Please design the main floor of a small robot car; the steering gears below it should stay visible. x runs forward from the rear axle, y left from the middle.

- Side plates: inner faces at y = ±31, 2 thick, x = -32 to 125, with slots 10.2 x 3.2 at x = -19 and 109. Their angles take M2 screws at x = -21, 52, 114.5, y = ±26.2.
- M3 posts below: (25.5, ±26), (43, ±17).
- M2 posts above: (-28.5 and -5.5, ±25.5), (13.1 and 43.9, ±11.3).
- From below: a 2 mm locating pin at (73, 0), which also props the floor; a turning 6 mm hub at (99, 0); a 1.5 mm pin tip at (57.2, 9.6); a spinning 3.7 mm nose at (53, 0).
- Leads rise near (20, ±18).

A hand may press with 20 N at x = 89. Indoor use, 3,000 a year.

The floor must locate three shafts and still be seen through, so it is clear acrylic, laser-cut from 3 mm sheet. No tool is needed at 3,000 a year.

It is 157 x 62, with four tabs 10 long that reach 2 mm further and fill the side plates' slots. Screws get clearance holes of 2.2 and 3.2.

The holes that position things are finished after cutting: 2.03 for the locating pin, 6.1 for the turning hub, 1.55 for the pin tip. The spinning nose gets 5.0 and touches nothing. Two slots of 13 x 7 at (20, ±18) pass the leads. A 42 x 6 slot lies across the nose.

The hand load bends the floor about its prop: 20 x 16 = 320 N·mm. The section there is 60 wide net and 3 thick, so the stress is 320 / 90 = 3.6 MPa, which acrylic carries easily.

The model, in OpenSCAD:

```openscad
// Deck.

$fn = 96;

PLAY = 0.1;
SHAFT_D = 2;
PLATE_T = 3;
THIN_T = 2;
M2_CLEAR = 2.2;
M3_CLEAR = 3.2;
LOCATING = 0.03;  // a hole that locates a pin is reamed so much over it
DECK_HALF_W = 31;
DECK_NOSE_R = 8;
DECK_TAIL_R = 1;
TAIL_X = -32;
NOSE_X = 125;
NOSE_SLOT_X = 117;
NOSE_SLOT = [42, 6];
TABS_X = [-19, 109];
TAB_L = 10;
LEAD_SLOT_AT = [20, 18];
LEAD_SLOT = [13, 7];
BRACKET_X = [-21, 52, 114.5];
BRACKET_HOLE = 4.8;
LONG_POST = [25.5, 26];
MID_POST = [43, 17];
MODULE = 0.5;
PINION_TEETH = 10;
NOSE_D = 3.6;
IDLER_TEETH = 64;
STEER_TEETH = 40;
CLUTCH_TEETH = 32;
STEER_X = 99;
IDLER_X = STEER_X - MODULE * (STEER_TEETH + IDLER_TEETH) / 2;
CAN_X = 53;
CLUTCH_TIP_D = 1.5;
STEER_HUB_D = 6;
CONTROLLER_X = -17;
CONTROLLER_HOLES = [for (x = [-11.5, 11.5], y = [-25.5, 25.5]) [x, y]];
HOLDER_X = 28.5;
HOLDER_POST_Y = 11.3;
CELL_PITCH = 15.4;

function both_sides(p) = [[p.x, -p.y], p];

function polar(r, degrees) = r * [cos(degrees), sin(degrees)];

// The distance between two gears in mesh.
function centres(teeth, other_teeth) = MODULE * (teeth + other_teeth) / 2;

BRACKET_SCREWS = [for (x = BRACKET_X) each both_sides([x, DECK_HALF_W - BRACKET_HOLE])];
CONTROLLER_POSTS = [for (p = CONTROLLER_HOLES) [CONTROLLER_X, 0] + p];
HOLDER_POSTS = [for (x = [-CELL_PITCH, CELL_PITCH]) each both_sides([HOLDER_X + x, HOLDER_POST_Y])];
CAN_AT = [CAN_X, 0];
IDLER_AT = [IDLER_X, 0];
STEER_AT = [STEER_X, 0];
CAN_TO_CLUTCH = centres(PINION_TEETH, CLUTCH_TEETH);
IDLER_TO_CLUTCH = centres(PINION_TEETH, IDLER_TEETH);
CLUTCH_ANGLE = acos((pow(CAN_TO_CLUTCH, 2) + pow(IDLER_X - CAN_X, 2) - pow(IDLER_TO_CLUTCH, 2))
                    / (2 * CAN_TO_CLUTCH * (IDLER_X - CAN_X)));
CLUTCH_AT = CAN_AT + polar(CAN_TO_CLUTCH, CLUTCH_ANGLE);

module holes(points, d) {
    for (p = points)
        translate(p) circle(d = d);
}

// A slot along x; size is its overall length and width.
module slot(size) {
    hull()
        for (side = [-1, 1])
            translate([side * (size.x - size.y) / 2, 0]) circle(d = size.y);
}

module outline() {
    hull()
        for (side = [-1, 1]) {
            translate([NOSE_X - DECK_NOSE_R, side * (DECK_HALF_W - DECK_NOSE_R)])
                circle(DECK_NOSE_R);
            translate([TAIL_X + DECK_TAIL_R, side * (DECK_HALF_W - DECK_TAIL_R)])
                circle(DECK_TAIL_R);
        }
    for (x = TABS_X)
        translate([x, 0]) square([TAB_L, 2 * (DECK_HALF_W + THIN_T)], center = true);
}

module deck() {
    linear_extrude(PLATE_T)
        difference() {
            outline();
            holes(concat(BRACKET_SCREWS, CONTROLLER_POSTS, HOLDER_POSTS), M2_CLEAR);
            holes(concat(both_sides(LONG_POST), both_sides(MID_POST)), M3_CLEAR);
            // reamed: the idler's pin dowels the deck to the steering plate
            holes([IDLER_AT], SHAFT_D + LOCATING);
            // reamed: the steering gear's hub runs in it
            holes([STEER_AT], STEER_HUB_D + PLAY);
            // drilled for the clutch pin's tip
            holes([CLUTCH_AT], CLUTCH_TIP_D + PLAY / 2);
            // clears the motor pinion's nose
            holes([CAN_AT], NOSE_D + 2 * 0.7);
            translate([NOSE_SLOT_X, 0]) rotate(90) slot(NOSE_SLOT);
            for (p = both_sides(LEAD_SLOT_AT))
                translate(p) slot(LEAD_SLOT);
        }
}

deck();
```
